We need a bumper for one rotor of a 71 g toy quadcopter; 400,000 a year.

Datum: rotor axis, x outboard, z from the ground. The craft's centre is at x = -80. Four bumpers must fit a 260 mm square whose sides run at 45 degrees to x, and stay under z = 70.

The blades sweep a radius of 48.5 mm between z = 43 and 52.

It mounts on a dome, at z = 27.3 an oval centred on x = -5.3, with half axes of 16.1 and 12.5 mm, leaning in above. On each side a channel runs inward along x: y = 7.0 to 9.8, z = 28.1 to 30.0. From x = 1 inward it passes under a bridge of the dome: it is free only to y = 9.4 at first, and from x = -2 inward to 9.8 again. Its inner guide stands at y = 7.6 and ends at x = -5.3, where a window opens to x = -8.8.

A parent changes it by hand. Wall hits come at 1 m/s (36 mJ), and the blades should stay free. Electronics stop a blocked rotor after 0.3 s.

The bumper must be light, spring back and come off by hand. Moulded PA6 bends without cracking, and the parting can follow the middle of every rod.

The rim is a 126 degree arc, 3 mm wide at its apex and 1.5 mm at its ends. Four spokes fork from two roots. They are up to 2.7 mm deep near the dome, where a push on the rim bends them most, and spread where they join the rim. The nearest spoke clears the blade tips by about 4.5 mm.

A band hugs the dome. Two prongs, 1.4 mm thick, enter the channels, and 0.6 mm barbs catch at the windows' edges. The barbs' backs slope, so a firm pull frees them. The thicker roots nearly fill the channels, which stops the band from spreading.

It misses the 1 m/s target. I estimate that a spoke reaches the blades at 0.85 N and 9.4 mm of rim travel: 4 mJ, or 0.3 m/s. Beyond that the motor cut-off has to help.

The part in build123d (millimetres):

```python
"""Guard. A band hugs the dome; two prongs pass under its bridges, and their barbs catch in its windows."""

import math
from bisect import bisect
from build123d import *

SEAM = 23.5                        # the level joint of the two shells
POD_WAIST = (SEAM, -5, 18, 13.5)
DOME = (POD_WAIST, (26, -5.2, 16.8, 12.9), (28.5, -5.3, 15.4, 12.1), (31, -5.2, 13.8, 10.9), (32.4, -5, 12.5, 9.5), (33, -4.8, 11.4, 8))
RIM_R, RIM_APEX, RIM_TILT, RIM_SWEEP = 67, (56.5, 59.5), 17.5, 63
RIM_WIDTH, RIM_DEPTH = ((0, 3), (25, 2.6), (51, 2), (63, 1.5)), ((0, 1.5), (51, 1.4), (63, 1.3))   # by the angle from the apex
SPOKE_D, BEAD_D, HOOK = 1.5, 2.1, (-2.6, -2.6, -0.8)
OUTER_SECTION = ((0, 2.1, 2.7), (0.2, 2, 2.6), (0.4, 1.5, 1.6), (0.9, 1.3, 1.3), (1, 1.8, 1.3))
INNER_SECTION = ((0, 1.6, 2.3), (0.5, 1.4, 2), (0.8, 1.3, 1.5), (0.93, 1.3, 1.3), (1, 1.8, 1.3))
FORK = (12.5, 19.7, 28.7)
OUTER_SPOKE, OUTER_SPOKE_AT = ((2.6, 12, 28.7), FORK, (18.8, 27, 28.7), (24.2, 35, 29.8), (27.8, 43, 34), (29.6, 48, 42), (30.6, 49.5, 48.6), (31.6, 50.5, 51.2)), 51
INNER_SPOKE, INNER_SPOKE_AT = (FORK, (21, 16, 29), (31, 12.4, 30), (40.5, 9.6, 31.9), (47.8, 7.3, 35.7), (52, 5.7, 41.5), (53.6, 4.6, 48.5), (54.3, 4, 54.5), (54.7, 3.7, 57.6), (55.4, 3.6, 59.1)), 3
BAND_Z, BAND_THICK, BAND_END, KNUCKLES = (27.3, 30.2), 1.4, 1.4, ((*OUTER_SPOKE[0][:2], 1.4), (9, 7.3, 0.8))   # upright ribs on the band: x, y, radius
SLOT_BACK = 1
WINDOW_X = (-8.8, -5.3)
PRONG_Y, PRONG_ROOT_Y, PRONG_Z, PRONG_TIP, BARB, PLAY = (7.7, 9.1), (7.25, 9.7), (28.2, 29.9), -8.4, 0.6, 0.08   # the roots bear on their slots' outer walls, so that the band can't spread
BARB_BACK, PRONG_TAPER = 55, 0.4   # the barb's back slopes, so that a hand draws the guard off; the tip is thinned to swing clear of the window's wall


def through(rows, x):
    """The values at x on smooth curves through rows (x, value, ...), which never overshoot them."""
    k = min(max(bisect([r[0] for r in rows], x) - 1, 0), len(rows) - 2)
    step = rows[k + 1][0] - rows[k][0]
    t, values = (x - rows[k][0]) / step, []
    for i in range(1, len(rows[0])):
        before, here, after = ((rows[j + 1][i] - rows[j][i]) / (rows[j + 1][0] - rows[j][0]) for j in (max(k - 1, 0), k, min(k + 1, len(rows) - 2)))
        m0, m1 = (2 * here * other / (here + other) if here * other > 0 else 0 for other in (before, after))
        values.append(rows[k][i] + (rows[k + 1][i] - rows[k][i]) * t * t * (3 - 2 * t) + step * t * (1 - t) * ((1 - t) * m0 - t * m1))
    return values


def steps(a, b, count):
    return [a + (b - a) * k / (count - 1) for k in range(count)]


def rod(points, width, depth, count=44):
    """A rod along a smooth curve; width and depth give its section for each share of the way."""
    path, sections = Edge.make_spline(points), []
    for s in steps(0, 1, count):
        along = path % s
        level = along.cross(Vector(0, 0, 1)).normalized()
        ring = [path @ s + along.cross(level) * depth(s) / 2 * math.cos(a) + level * width(s) / 2 * math.sin(a) for a in steps(0, 2 * math.pi, 9)[:-1]]
        sections.append(Wire([Edge.make_spline(ring, periodic=True, parameters=list(range(9)))]))
    return Solid.make_loft(sections)


def both_sides(*shapes):
    return [*shapes, *(s.mirror(Plane.XZ) for s in shapes)]


def rim_point(angle):
    drop = RIM_R * (1 - math.cos(math.radians(angle)))
    return Vector(RIM_APEX[0] - drop * math.cos(math.radians(RIM_TILT)), RIM_R * math.sin(math.radians(angle)), RIM_APEX[1] - drop * math.sin(math.radians(RIM_TILT)))


RIM = [rim_point(a) for a in steps(-RIM_SWEEP, RIM_SWEEP, 15)]
SPOKES = [*OUTER_SPOKE, rim_point(OUTER_SPOKE_AT)], [*INNER_SPOKE, rim_point(INNER_SPOKE_AT)]

by_angle = lambda rows: lambda s: through(rows, abs(2 * s - 1) * RIM_SWEEP)[0]
dome_x, dome_a, dome_b = through(DOME, BAND_Z[0])
(inner, outer), (root_in, root_out), catch = PRONG_Y, PRONG_ROOT_Y, WINDOW_X[1]
crest = catch - BARB / math.tan(math.radians(BARB_BACK))
with BuildPart() as guard:
    with BuildSketch(Plane.XY.offset(BAND_Z[0])):
        with Locations((dome_x, 0)):
            Ellipse(dome_a + BAND_THICK, dome_b + BAND_THICK * 0.6)
        for x, y, radius in KNUCKLES:
            with Locations((x, y), (x, -y)):
                Circle(radius)
        with Locations((dome_x, 0)):
            Ellipse(dome_a + PLAY, dome_b + PLAY, mode=Mode.SUBTRACT)
        with Locations((BAND_END, 0)):
            Rectangle(4 * dome_a, 4 * dome_a, align=(Align.MIN, Align.CENTER), mode=Mode.INTERSECT)
    extrude(amount=BAND_Z[1] - BAND_Z[0])
    with BuildSketch(Plane.XY.offset(PRONG_Z[0])):
        root = lambda y: dome_x + (dome_a + BAND_THICK / 2) * math.sqrt(1 - (y / (dome_b + BAND_THICK * 0.3)) ** 2)
        Polygon((catch, outer), (PRONG_TIP, outer - PRONG_TAPER), (PRONG_TIP, inner + 0.2), (crest - 0.4, inner - BARB), (crest, inner - BARB), (catch, inner),
                (catch + 1.6, inner), (catch + 2.6, root_in), (root(root_in), root_in), (root(root_out), root_out), (SLOT_BACK + 1.2, root_out), (SLOT_BACK, outer), align=None)
        mirror(about=Plane.XZ)
    extrude(amount=PRONG_Z[1] - PRONG_Z[0])
    add(rod(RIM, by_angle(RIM_WIDTH), by_angle(RIM_DEPTH), count=30))
    for spoke, rows in zip(SPOKES, (OUTER_SECTION, INNER_SECTION)):
        add(both_sides(rod(spoke, lambda s: through(rows, s)[0], lambda s: through(rows, s)[1])))
    corner, bead = RIM[-1], RIM[-1] + Vector(HOOK)
    add(both_sides(Solid.make_sphere(SPOKE_D / 2 + 0.08, Plane(corner, z_dir=HOOK))))
    add(both_sides(Solid.make_cylinder(SPOKE_D / 2 - 0.1, Vector(HOOK).length, Plane(corner, z_dir=HOOK))))
    add(both_sides(Solid.make_sphere(BEAD_D / 2, Plane(bead, z_dir=HOOK))))

result = guard.part
```
